Where the cable leaves the top of a moving laser head, it must bend gradually and not kink at the edge of its hole.
- Cable: round, 4.5 mm across, leaving upward and then looping freely to the rear of the machine.
- The head travels 180 mm sideways and 190 mm fore and aft, at up to 133 mm/s.
- The hole is 11 mm across, in a flat roof 1.8 mm thick. The roof's flat top is 18 × 16.5 mm.
- Below the roof 14 mm of height is free. A cable tie there, set against this part's lower end, takes any pull on the cable.
- The part is pushed in from above by hand and must stay in.
- Indoors, with some smoke.
- 1,500 a year are needed.

The part has to be soft enough to bend with the cable and to snap through its hole, so I mould it in TPE.

It stands 46 mm above the roof and tapers from 14 to 11.8 mm, so it gives more toward the tip. Eight rows of slots, 1.8 mm wide and 5 mm apart, cut it from two opposite sides, each row a quarter turn about the bore from the one below. Every row leaves two spines about 2.6 mm thick. With all rows facing the same way the sleeve would bend easily in one plane only: in the other it would be about 36 times as stiff at the slots (second moments of 444 and 12 mm⁴ halfway up). The cable's loop swings both sideways and fore and aft with the head, so in the stiff plane such a sleeve would stand like a post, and the cable would kink at its tip. With the rows turned, four of the eight bend easily in each plane, so the slots give about 18 times as much as in that stiff plane (36 × 4/8). They let the tip lean about 60° before they close (4 × 1.8 / 6.5 = 1.1 rad). The price is that each plane has only half the give that eight rows alike would have in their easy one.

The mould opens in two halves, and only the bore needs a core pin: the turned slots run right through along its opening, and blades from both halves meet in the middle. So that these blades draw, their slots widen outward and the spines between them thin from 2.6 to 2.5 mm.

The bore narrows from about 5.4 mm at the bottom to 4.5 at the tip, where it just fits the cable. An 11 mm neck fills the hole. Below it a tapered barb, 12.6 mm across, squeezes through and catches under the roof.

The part in FreeCAD (millimetres):

```python
"""Strain relief."""

import math

import FreeCAD as App
import Part
from FreeCAD import Vector

DRAFT = 0.5
BLOCK_WALL = 1.8
BLOCK_NECK = 11
RELIEF_L, RELIEF_D, RELIEF_ROWS, RELIEF_PITCH, RELIEF_SLOT, RELIEF_SPINE = 46, (14, 11.8), 8, 5, 1.8, 2.6
RELIEF_BARB, CABLE_D = (0.8, 3), 4.5

ORIGIN, X, Z = Vector(0, 0, 0), Vector(1, 0, 0), Vector(0, 0, 1)


def outline(corners):
    """A flat shape through corners (x, y)."""
    points = [Vector(x, y, 0) for x, y in corners]
    return Part.Face(Part.makePolygon(points + points[:1]))


def about_x(half):
    return half + [(x, -y) for x, y in half[::-1] if y]


def post(d, z0, z1, at=(0, 0)):
    """A round boss or core pin that is d across at z0 and narrows toward z1."""
    height = abs(z1 - z0)
    return Part.makeCone(d / 2, d / 2 - height * math.tan(math.radians(DRAFT)), height, Vector(*at, z0), Vector(0, 0, z1 - z0))


def relief_bore():
    return post(CABLE_D + 0.95, -BLOCK_WALL - RELIEF_BARB[1] - 2, RELIEF_L + 1)


def slot(corners, x, z):
    """A slot along y, with its outline upright at (x, z)."""
    face = outline(corners).rotated(ORIGIN, X, 90)
    return face.translated(Vector(x, -foot, z)).extrude(Vector(0, 2 * foot, 0))


(foot, tip), (barb, barb_l), neck = RELIEF_D, RELIEF_BARB, BLOCK_NECK / 2
foot, tip = foot / 2, tip / 2  # radii

# every second row of slots runs along x, as the mould opens; its blades meet at x = 0
blade = about_x([(-foot, RELIEF_SLOT / 2 + 0.15), (0, RELIEF_SLOT / 2), (foot, RELIEF_SLOT / 2 + 0.15)])
turned = [slot(blade, 0, (row + 1) * RELIEF_PITCH) for row in range(1, RELIEF_ROWS, 2)]
thin = RELIEF_SPINE / 2 - 2 * foot * math.tan(math.radians(DRAFT))
sp = about_x([(-2 * foot, thin), (0, RELIEF_SPINE / 2), (2 * foot, thin)])
spine = outline(sp).extrude(Vector(0, 0, RELIEF_L))
turned = [s.cut(spine) for s in turned]  # leaves the spines

relief = Part.makeCone(foot, tip, RELIEF_L - 3, Vector(0, 0, 3)).multiFuse([
    Part.makeCylinder(foot, 3),
    Part.makeCylinder(neck, BLOCK_WALL, Vector(0, 0, -BLOCK_WALL)),
    Part.makeCylinder(neck + barb, barb, Vector(0, 0, -BLOCK_WALL - barb)),
    Part.makeCone(neck - 0.5, neck + barb, barb_l - barb, Vector(0, 0, -BLOCK_WALL - barb_l)),
]).removeSplitter()
rim = [e for e in relief.Edges if e.BoundBox.ZMin > RELIEF_L - 0.01]
relief = relief.makeFillet(0.5, rim)
relief = relief.cut(relief_bore())

half_slot = about_x([(0, RELIEF_SLOT / 2), (foot, RELIEF_SLOT / 2 + 0.15)])
for row in range(0, RELIEF_ROWS, 2):
    side = slot(half_slot, RELIEF_SPINE / 2, (row + 1) * RELIEF_PITCH)
    relief = relief.cut(side).cut(side.rotated(ORIGIN, Z, 180))
for s in turned:
    relief = relief.cut(s)

result = relief.removeSplitter()
Part.show(result)
```
